A robot vehicle carries three batteries side by side at 206 mm pitch, and each stands in one of these parts; that makes 180 a year. The battery is 175 mm wide, 345 long and 240 high, weighs 14 kg, and is clamped down from above by other parts. Measured from its middle, two aluminium frame tubes, 25 mm wide, cross beneath it, centred 155 mm ahead and 171 mm behind, and on them stand 25 mm square posts whose faces come within 90.5 mm on either side. The part must keep the battery from sliding under 1 g in any level direction, allow for cases that vary in size with 4 mm soft packing, let it be lowered in by hand, and hold no water.

A shallow tray does this: 2 mm 5052 sheet, which folds tightly without cracking and welds to the tubes. It is laser-cut, and its four lips are folded up 22 mm.

At their foot the lips stand 2 mm clear of the battery all round. They are folded only 85 degrees, so they lean out and guide it in, and the packing fills the gap. A sideways 1 g is 137 N. Acting 10 mm up on a 270 mm lip, it bends the sheet with about 8 MPa, and endways, on a 163 mm lip, with about 13.

The long lips stop at 270 mm because, leaning out, they reach 93 mm from the middle and would hit the posts. The short ones end 6 mm before each corner, so the bends never meet. A window of 115 x 235 mm saves weight and drains the floor, and leaves a 55 mm strip at each end over the tubes.

The part in FreeCAD (millimetres):

```python
"""Battery pan."""

import math
import FreeCAD as App
import Part
from FreeCAD import Vector


def sin(degrees):
    return math.sin(math.radians(degrees))


def cos(degrees):
    return math.cos(math.radians(degrees))


def grid(x, y):
    return [(-x, -y), (x, -y), (x, y), (-x, y)]


BATTERY = (175, 345, 240)
PAN_T, PAN_LIP, PAN_BEND_R, PAN_PLAY, PAN_FOLD, PAN_SIDE_LIP = 2, 22, 2, 2, 85, 270  # the lips lean out, and the long ones end between the posts
UP, LEFT = Vector(0, 0, 1), Vector(1, 0, 0)
PAN_INSIDE = (BATTERY[0] + 2 * PAN_PLAY, BATTERY[1] + 2 * PAN_PLAY)
PAN_RELIEF = 6  # the short lips stop this far short of the corners
PAN_FLOOR = tuple(size - 2 * PAN_BEND_R for size in PAN_INSIDE)
PAN_LIPS = [(PAN_FLOOR[0] - 2 * PAN_RELIEF, PAN_FLOOR[1] / 2), (PAN_SIDE_LIP, PAN_FLOOR[0] / 2)] * 2  # length, and how far from the middle


def flange(width, high, thickness, radius, angle=90):
    """A bend and its leg. It starts at the x axis and rises on the +y side."""
    centre = Vector(0, 0, radius + thickness)
    points = [Vector(x, 0, z + thickness / 2) for x, z in grid(width / 2, thickness / 2)]
    edge = Part.Face(Part.makePolygon(points + points[:1]))
    bend = edge.revolve(centre, LEFT, angle)
    leg = edge.rotated(centre, LEFT, angle).extrude(Vector(0, cos(angle), sin(angle)) * (high - radius - thickness))
    return bend.fuse(leg)


x, y = PAN_FLOOR
pan = Part.makeBox(x, y, PAN_T, Vector(-x / 2, -y / 2, 0))
lips = []
for k, (length, reach) in enumerate(PAN_LIPS):
    lip = flange(length, PAN_LIP, PAN_T, PAN_BEND_R, PAN_FOLD)
    lips.append(lip.translated(Vector(0, reach, 0)).rotated(Vector(0, 0, 0), UP, 90 * k))
pan = pan.multiFuse(lips)

# lightening and drain
width, length = x - 60, y - 110
opening = Part.makeBox(width, length, PAN_T, Vector(-width / 2, -length / 2, 0))
opening = opening.makeFillet(15, [e for e in opening.Edges if e.BoundBox.ZLength > PAN_T / 2])
pan = pan.cut(opening).removeSplitter()

result = pan
Part.show(result)
```
